A motor shaft is braked through a friction disc that must be free to slide along it. This part carries the disc. Distances run from a shoulder on the shaft toward the shaft's end.

- Shaft: 14 mm, with a 16 mm shoulder at 0 and a circlip at 19 mm. A 5 × 5 × 16 mm round-ended key is centred at 9.5 mm, its top 9 mm from the axis.
- Disc: 2.8 mm thick, at 4.55–7.35 mm, with 20 internal teeth, module 1.5, 20°. As its linings wear it moves toward the shoulder.
- The assembled brake slides on over this part. Its end plate has a 38 mm bore.
- Beyond the disc, a bore of 27 mm begins at 8.9 mm and one of 26 mm at 13.6 mm. Neither turns, but as the linings wear both are reset toward the shoulder, by 0.5 mm in all.
- Torque: 5.9 N m, either way.
- 2,000 a year.

Shoulder and circlip fix the length at 19 mm. The rest is a short toothed part for the disc and a slim nose that fits the bores behind it.

The teeth run from the shoulder to 7.5 mm, so a disc that moves as it wears stays on them. They are 33 mm over their tips, which lets the end plate's 38 mm bore pass. The nose is 24 mm across, 1 mm clear of the tightest bore all round. It also lies below the tooth roots, so a hob can run out over it.

I turn the part from C45 bar, broach the keyway and hob the teeth. The key carries 5.9/0.007 = 843 N on about 2 × 11 mm of straight side, or 38 MPa, so C45 needs no hardening for it. At the corners of the keyway the nose keeps 2.4 mm of wall.

The part in CadQuery (millimetres):

```python
"""Brake hub. The shaft's shoulder is at z = -95 and the circlip at z = -114: the shaft's end lies toward -z."""

from math import acos, cos, degrees, hypot, pi, radians, sin, tan
import cadquery as cq

LEAD_IN = 0.5
MODULE = 1.5
PRESSURE_ANGLE = 20
BACKLASH = 0.06
SPLINE_TEETH = 20
HUB_BORE, HUB_NOSE_D, HUB_Z, HUB_TEETH_Z = 14, 24, (-114, -95), (-102.5, -95)
HUB_KEY = (5, 16)
HUB_KEYWAY_TOP = 9.3


def polar(radius, angle):
    return radius * cos(radians(angle)), radius * sin(radians(angle))


def tip_d(count, shift=0.0):
    return MODULE * (count + 2 + 2 * shift)


HUB_PROFILE = [
    (HUB_BORE, HUB_Z[0], 0.3), (HUB_NOSE_D, HUB_Z[0], 1), (HUB_NOSE_D, HUB_TEETH_Z[0]), (tip_d(SPLINE_TEETH), HUB_TEETH_Z[0], LEAD_IN),
    (tip_d(SPLINE_TEETH), HUB_Z[1], LEAD_IN), (HUB_BORE, HUB_Z[1], 0.3)]


def chamfered(profile):
    """The corners (diameter, station) of a closed profile, with its chamfers cut."""
    corners = []
    for k, (d, z, *size) in enumerate(profile):
        for other in (profile[k - 1], profile[(k + 1) % len(profile)]) if size else ():
            share = size[0] / hypot((other[0] - d) / 2, other[1] - z)
            corners.append((d + (other[0] - d) * share, z + (other[1] - z) * share))
        if not size:
            corners.append((d, z))
    return corners


def half_section(profile):
    return cq.Workplane("XZ").polyline([(d / 2, z) for d, z in chamfered(profile)]).close()


def station(z):
    return cq.Workplane("XY", origin=(0, 0, z))


def tooth_outline(sketch, count, shift, thinning, inner_d, outer_d, round_root=True, crown=0.0):
    """Involute teeth, one of them on +x; crown is the height of an arc that rounds each tip."""
    alpha = radians(PRESSURE_ANGLE)
    base_r = MODULE * count / 2 * cos(alpha)
    pitch_half = (pi / 2 + 2 * shift * tan(alpha) - thinning / MODULE) / count
    foot_r = max(base_r, inner_d / 2 + (0.35 * MODULE if round_root else 0))
    radii = [foot_r + (outer_d / 2 - crown - foot_r) * k / 4 for k in range(5)]
    flank = [(r, degrees(pitch_half + tan(alpha) - alpha - tan(acos(base_r / r)) + acos(base_r / r))) for r in radii]
    pitch = 360 / count
    sketch = sketch.moveTo(*polar(foot_r, -flank[0][1]))
    for k in range(count):
        middle = k * pitch
        rising = [polar(r, middle - half) for r, half in flank]
        falling = [polar(r, middle + half) for r, half in reversed(flank)]
        sketch = (
            sketch.spline(rising[1:], includeCurrent=True)
            .threePointArc(polar(outer_d / 2, middle), falling[0])
            .spline(falling[1:], includeCurrent=True)
            .threePointArc(polar(inner_d / 2, middle + pitch / 2), polar(foot_r, middle + pitch - flank[0][1]))
        )
    return sketch.close()


def tooth_gaps(count, shift, z):
    """What the hob takes from a blank."""
    tip = tip_d(count, shift)
    blank = station(z).circle(tip / 2 + 1)
    return tooth_outline(blank, count, shift, BACKLASH, tip - 4.5 * MODULE, tip + 0.2)


def hub_keyway(width, top, z):
    return station(z).moveTo(top / 2, 0).rect(top, width)


hub = (
    half_section(HUB_PROFILE).revolve(360, (0, 0, 0), (0, 1, 0))
    .cut(tooth_gaps(SPLINE_TEETH, 0, HUB_TEETH_Z[0]).extrude(HUB_TEETH_Z[1] - HUB_TEETH_Z[0]))
    .cut(hub_keyway(HUB_KEY[0], HUB_KEYWAY_TOP, HUB_Z[0]).extrude(HUB_Z[1] - HUB_Z[0]))
)

result = hub
```
